Lower structure of a 30.6 g indoor quadcopter; 300 a year. Datum: centre of its underside, z up, +y rear, +x left.

- Four motors, 23 mm from both centre lines: three M1.4 x 3.5 screws from below on a 6.6 mm circle, one pointing outward. Threads in the motor are 1.6 deep. Shaft ends must be reachable from below.
- Each motor lifts 0.3 N and gets warm.
- Two square boards, 27 and 28 mm, turned 45°, on M2 countersunk screws from below at 11.3 mm along both centre lines.
- A guard at z = 11.4, on M2 thread-forming screws 16.8 mm along both centre lines, entering 4.6 mm.
- A battery holder below: M2 thread-forming screws at (16.8, 0) and (-7, 12.5), entering 4.3 mm. The battery slides in from the rear, close under the underside.
- A USB socket, 7.5 x 2.5, at (-12.7, -5.2), long side along the (1, -1) diagonal, plugged from below.
- Two 1.7 mm battery leads, 3.1 apart, pass (7.7, 14.1, 5.25) at 45° towards the rear left, and get tugged.

Weight and motor heat point to ASA, printed flat so that the beads run along the arms, with the screw holes drilled afterwards.

The arms are 4 x 2 mm, with each motor's axis 17 mm out from the board rim: 0.3 N gives 0.3 x 17 / 2.67 = 1.9 MPa. The 2 mm thickness also leaves 1.5 mm of each motor screw in its 1.6 mm thread. A 3 mm hole under each shaft lets it be supported from below.

Four 4.4 mm posts, 9.4 mm high, carry the guard. Their 1.6 mm pilots run right through, so the left post also takes a holder screw from below; a short boss takes the other. The board screws' heads are recessed 0.1 mm into the underside, and its rear edge is bevelled, so the battery doesn't catch.

The USB window cuts into the front right arm, so that arm is 1.5 mm wider on its other side there. A comb with 1.6 mm bores and 1.1 mm throats pinches the battery leads.

CAD program (CadQuery, mm):

```python
"""Frame. X frame with motor pads, a rim round the board stack, the guard's four posts and a grip for the battery leads."""

import math
import cadquery as cq

MOTOR_OFFSET = 23  # each shaft from both centre lines
ARM_REACH = MOTOR_OFFSET * math.sqrt(2)
POST_R = 16.8  # the four guard screws from the centre
STACK_PITCH = 16  # 16 x 16 M2 board pattern
STACK_TURN = -45  # the boards' edges face the motors
ROTORS = {"front right": (225, 1, -1), "front left": (315, -1, 100), "rear left": (45, 1, 9), "rear right": (135, -1, 10)}
CELL_ROOM = 6.9  # between the holder's floor and the frame, so that a swollen cell isn't squeezed
HOLDER_WALL = 0.9
HOLDER_BOSS_AT, HOLDER_BOSS_H = (-7, 12.5), 2.8  # takes the right screw; the left one goes into the left post
FRAME_Z = HOLDER_WALL + CELL_ROOM
FRAME_T = 2
FRAME_TOP = FRAME_Z + FRAME_T
ARM_W = 4  # full thrust stresses an arm to 2 MPa; it yields at about 6 N on the motor
ARM_CHEEK = 1.5  # gives the front right arm back what the USB window takes
PAD_D, PAD_LUG_D = 8.6, 3.6  # a lug round each motor screw
PAD_RELIEF_D = 3  # room for the shaft's clip
TRAY_HALF = 15.5  # the square rim under the boards
TRAY_RIM = 1.2
ARM_BLEND = 1
WINDOW_R = 0.6
POST_D = 4.4
POST_H = 9.4
BAR_W = 6.6  # the cross that carries the board stack and the posts
BELLY_LEAD_IN = 0.8  # over the cell's way in
GRIP_T, GRIP_H, GRIP_WALL = 2, 4.8, 1.2  # a comb on the rim, into which the battery leads are pressed
GRIP_BORE, GRIP_THROAT = 1.6, 1.1
M2 = 2
M2_PILOT = 1.6
LEAD_IN = 0.3
SUNK_HEAD_D, SUNK_HEAD_H = 3.8, 1.2  # DIN 965 countersunk, M2
SINK, SINK_PLAY = 0.1, 0.2  # such a head lies so deep under its face, with so much room round head and shank
NUT_H = 1.6
MOTOR_SCREW_CLEAR = 1.6
MOTOR_PCD = 6.6  # whoop motor pattern, three M1.4
BOARD_T = 0.8
DRIVE_Z = FRAME_TOP + NUT_H
SUPPLY_X = (-3, -6.1)
CONTROL_HALF = 14
POST_PLAY = 0.4
USB_AT = (-5.3, -12.65)
USB_W = 7.5
USB_T = 2.5
USB_PLAY = 0.3
POWER_WIRE_D = 1.7  # 20 AWG silicone


def polar(radius, angle):
    return cq.Location((0, 0, 0), (0, 0, 1), angle) * cq.Location((radius, 0, 0))


STACK = cq.Location((0, 0, 0), (0, 0, 1), STACK_TURN)
ARMS = [polar(ARM_REACH, bearing) for bearing, _, _ in ROTORS.values()]
STACK_HOLES = [STACK * cq.Location((x * STACK_PITCH / 2, y * STACK_PITCH / 2, 0)) for x in (-1, 1) for y in (-1, 1)]
MOTOR_HOLES = [arm * polar(MOTOR_PCD / 2, 120 * k) for arm in ARMS for k in range(3)]
HOLDER_HOLES = [(POST_R, 0), HOLDER_BOSS_AT]
SUPPLY_Z = DRIVE_Z + BOARD_T + POWER_WIRE_D / 2
GRIP_Y = CONTROL_HALF + POST_PLAY


def radius_of(edge):
    return math.hypot(edge.Center().x, edge.Center().y)


def turned(body, angle):
    return body.rotate((0, 0, 0), (0, 0, 1), angle)


def slab(length, width, turn=0):
    """A centred bar as thick as the frame."""
    return turned(cq.Workplane().rect(length, width).extrude(FRAME_T), turn)


def countersink():
    """Room for an M2 countersunk screw that goes up from z = 0, as far as its cone ends."""
    rim, bore = SUNK_HEAD_D / 2 + SINK_PLAY, M2 / 2 + SINK_PLAY
    seat = SINK + SUNK_HEAD_H - (rim - M2 / 2)
    return (
        cq.Workplane("XZ")
        .polyline([(0, 0), (rim, 0), (rim, seat), (bore, seat + rim - bore), (0, seat + rim - bore)])
        .close()
        .revolve(360, (0, 0, 0), (0, 1, 0))
    )


corner = POST_R + POST_D / 2 + LEAD_IN
sink = countersink()

windows = slab(2 * (TRAY_HALF - TRAY_RIM), 2 * (TRAY_HALF - TRAY_RIM), STACK_TURN)
for turn in (0, 90):
    windows = windows.cut(slab(2 * ARM_REACH, ARM_W, STACK_TURN + turn))
    windows = windows.cut(slab(2 * ARM_REACH, BAR_W, turn))
cheek = cq.Workplane().box(ARM_W / 2 + ARM_CHEEK, TRAY_HALF, FRAME_T, centered=False).translate((0, -TRAY_HALF, 0))
windows = windows.cut(turned(cheek, STACK_TURN)).edges("|Z").fillet(WINDOW_R)

usb_window = (
    slab(USB_W + 2 * USB_PLAY, USB_T + 2 * USB_PLAY)
    .edges("|Z")
    .fillet(USB_PLAY)
    .translate((*USB_AT, 0))
)

# the plate
frame = slab(2 * TRAY_HALF, 2 * TRAY_HALF, STACK_TURN).intersect(slab(2 * corner, 2 * corner))
for turn in (0, 90):
    frame = frame.union(slab(2 * ARM_REACH, ARM_W, STACK_TURN + turn))
frame = (
    frame.union(cq.Workplane().pushPoints(ARMS).circle(PAD_D / 2).extrude(FRAME_T))
    .edges("|Z")
    .filter(lambda e: radius_of(e) < ARM_REACH - PAD_D / 4)
    .fillet(ARM_BLEND)
    .union(cq.Workplane().pushPoints(MOTOR_HOLES).circle(PAD_LUG_D / 2).extrude(FRAME_T))
    .cut(windows)
    .cut(turned(usb_window, STACK_TURN))
)

# the guard's posts and the holder's boss
posts = (
    cq.Workplane(origin=(0, 0, FRAME_T))
    .polarArray(POST_R, 0, 360, 4)
    .circle(POST_D / 2)
    .extrude(POST_H)
)
boss = cq.Workplane().center(*HOLDER_BOSS_AT).circle(POST_D / 2).extrude(FRAME_T + HOLDER_BOSS_H)
frame = frame.union(posts).union(boss)

# the grip
grip_w = SUPPLY_X[0] - SUPPLY_X[1] + GRIP_BORE + 2 * GRIP_WALL
leads = cq.Workplane("XZ", origin=(0, GRIP_Y, SUPPLY_Z - FRAME_Z))
grip = (
    cq.Workplane()
    .box(grip_w, GRIP_T, FRAME_T + GRIP_H, centered=(True, False, False))
    .translate((sum(SUPPLY_X) / 2, GRIP_Y, 0))
    .cut(leads.pushPoints([(x, 0) for x in SUPPLY_X]).circle(GRIP_BORE / 2).extrude(-GRIP_T))
    .cut(leads.pushPoints([(x, GRIP_H / 2) for x in SUPPLY_X]).rect(GRIP_THROAT, GRIP_H).extrude(-GRIP_T))
)
frame = frame.union(turned(grip, STACK_TURN))

# screw holes
frame = (
    frame.faces(">Z")
    .workplane(origin=(0, 0, 0))
    .polarArray(POST_R, 0, 360, 4)
    .cskHole(M2_PILOT, M2_PILOT + 2 * LEAD_IN, 90)
    .pushPoints([HOLDER_BOSS_AT])
    .hole(M2_PILOT)
    .pushPoints(STACK_HOLES)
    .hole(M2 + 2 * SINK_PLAY)
    .pushPoints(ARMS)
    .hole(PAD_RELIEF_D)
    .pushPoints(MOTOR_HOLES)
    .hole(MOTOR_SCREW_CLEAR)
)
lead_in = cq.Solid.makeCone(M2_PILOT / 2 + LEAD_IN, M2_PILOT / 2, LEAD_IN)
frame = frame.cut(cq.Workplane().pushPoints(HOLDER_HOLES).eachpoint(lead_in))
frame = frame.cut(cq.Workplane().pushPoints(STACK_HOLES).eachpoint(sink.val()))

belly = (
    cq.Workplane("YZ")
    .polyline([(corner - BELLY_LEAD_IN, 0), (corner, 0), (corner, BELLY_LEAD_IN)])
    .close()
    .extrude(BAR_W, both=True)
)
result = frame.cut(belly)
```
